Background: a square robot crawls over window glass on two belts, inside a suction chamber. This part wipes the pane all round that chamber and comes off for washing.

Positions are from the robot's centre; it travels along x.

- Belts reach x = ±45.5 and y = ±74.5 mm and must stay clear of the part.
- Four sensing feet, 16 mm across, stand at (±114.5, ±114.5) mm. Each can swing 3.1 mm sideways, square to the diagonal. They must meet a window frame before the wiping edge does.
- A tape will be sewn over every edge afterwards and adds 2.5 mm to it.
- Above lies a flat sheet of hook fastener, 4 mm over the glass.
- It is pressed on with about 15 N, wet, and must slide.
- 20,000 a year for new robots.

Microfibre pile on a loop backing wipes wet glass and grips the hooks without any fastener of its own. A flat outline can be cut in one stroke of a steel-rule die, and the 4 mm thickness fills the space under the hooks.

The blank is 234 mm square. With its tape it becomes 239 mm, so the feet, which reach 122.5 mm from the centre, stand 3 mm beyond each edge.

The opening is cut at 117 × 175 mm and ends at 112 × 170 mm. That leaves 10.5 mm to the belts in both directions, and frames 63.5 mm wide ahead and behind that do most of the wiping.

Each corner is hollowed by a 16.5 mm radius, 14 mm once bound. A fully swung foot still clears the tape by about 1.7 mm. Rounded corners let the tape follow the edge.

CAD program (build123d, mm):

```python
"""Cloth."""

from build123d import *

SIZE = 245
CLOTH_W, CLOTH_T, CLOTH_CORNER_R, OPENING, BINDING = 239, 4, 11, (112, 170), 2.5
PLATE_W = CLOTH_W - 2 * BINDING
FOOT_D = 16
FOOT_AT = (SIZE - FOOT_D) / 2
CUT = Mode.SUBTRACT


def cloth_outline(grow=0):
    """The frame round the chamber, with hollow corners; grow adds the binding."""
    with BuildSketch() as outline:
        Rectangle(PLATE_W + 2 * grow, PLATE_W + 2 * grow)
        with GridLocations(2 * FOOT_AT + 4, 2 * FOOT_AT + 4, 2, 2):
            Circle(CLOTH_CORNER_R + 3 + BINDING - grow, mode=CUT)
        fillet(outline.vertices(), 1.5 + grow)
        RectangleRounded(OPENING[0] + 2 * (BINDING - grow), OPENING[1] + 2 * (BINDING - grow), 2.5 + BINDING - grow, mode=CUT)
    return outline.sketch


with BuildPart() as cloth:
    extrude(cloth_outline(), CLOTH_T)

result = cloth.part
```
